A tool magazine with 16 pockets finds its zero with an inductive sensor, and needs a target that turns with it. Datum: the magazine's axis and the top of its disc, 12 mm aluminium that may be drilled and tapped.

The sensor is a fixed M8 barrel that lies level and points outward. Its face is at a radius of 104 mm and its middle 35 mm above the disc. It senses mild steel up to 2 mm away. The control reads both edges of the signal, once a turn and at one pocket only.

Between radii of 60 and 150 mm the disc's top is free at the place we want. Fixed parts hang to 24 mm above it inside a radius of 85 mm, and the roof is 75 mm up. Coolant mist gets in. Speed is 75°/s. 300 a year.

The sensor looks outward, so the target stands upright outside it. I bend an angle from 3 mm S235, which is what the sensor's range is rated for, and zinc it against the mist.

The upright's inner face lies at a radius of 105 mm, 1 mm from the sensor and half its range. It rises 42 mm; the barrel's top edge is at 39 mm, so the whole face is covered. At 14 mm wide it is broader than the barrel, yet spans only about 8° of a 22.5° pocket. The signal therefore comes at one pocket, with two clear edges.

The foot runs inward, where there is room, back to a radius of 72 mm. Two M4 screws at 79 and 90 mm hold it. Standing in line, they also stop it from twisting, and their low heads pass under the fixed parts.

The part in CadQuery (millimetres):

```python
"""Home flag. In the coordinates of the disc's top, turned to +X."""

import cadquery as cq

CLEAR = {3: 3.4, 4: 4.5, 5: 5.5, 6: 6.6, 8: 9}
SHEET_T = 3
FLAG_R, FLAG_W, FLAG_H, FLAG_FOOT, FLAG_SCREWS = 105, 14, 42, 36, [79, 90]

back = FLAG_R + SHEET_T
bend = SHEET_T  # inside radius
flag = (
    cq.Workplane("XZ")
    .moveTo(back - FLAG_FOOT, 0)
    .lineTo(FLAG_R - bend, 0)
    .tangentArcPoint((bend + SHEET_T, bend + SHEET_T))
    .lineTo(back, FLAG_H)
    .lineTo(FLAG_R, FLAG_H)
    .lineTo(FLAG_R, SHEET_T + bend)
    .tangentArcPoint((-bend, -bend))
    .lineTo(back - FLAG_FOOT, SHEET_T)
    .close()
    .extrude(FLAG_W / 2, both=True)
    .copyWorkplane(cq.Workplane("XY"))
    .pushPoints([(r, 0) for r in FLAG_SCREWS])
    .circle(CLEAR[4] / 2)
    .cutBlind(SHEET_T)
)

result = flag
```
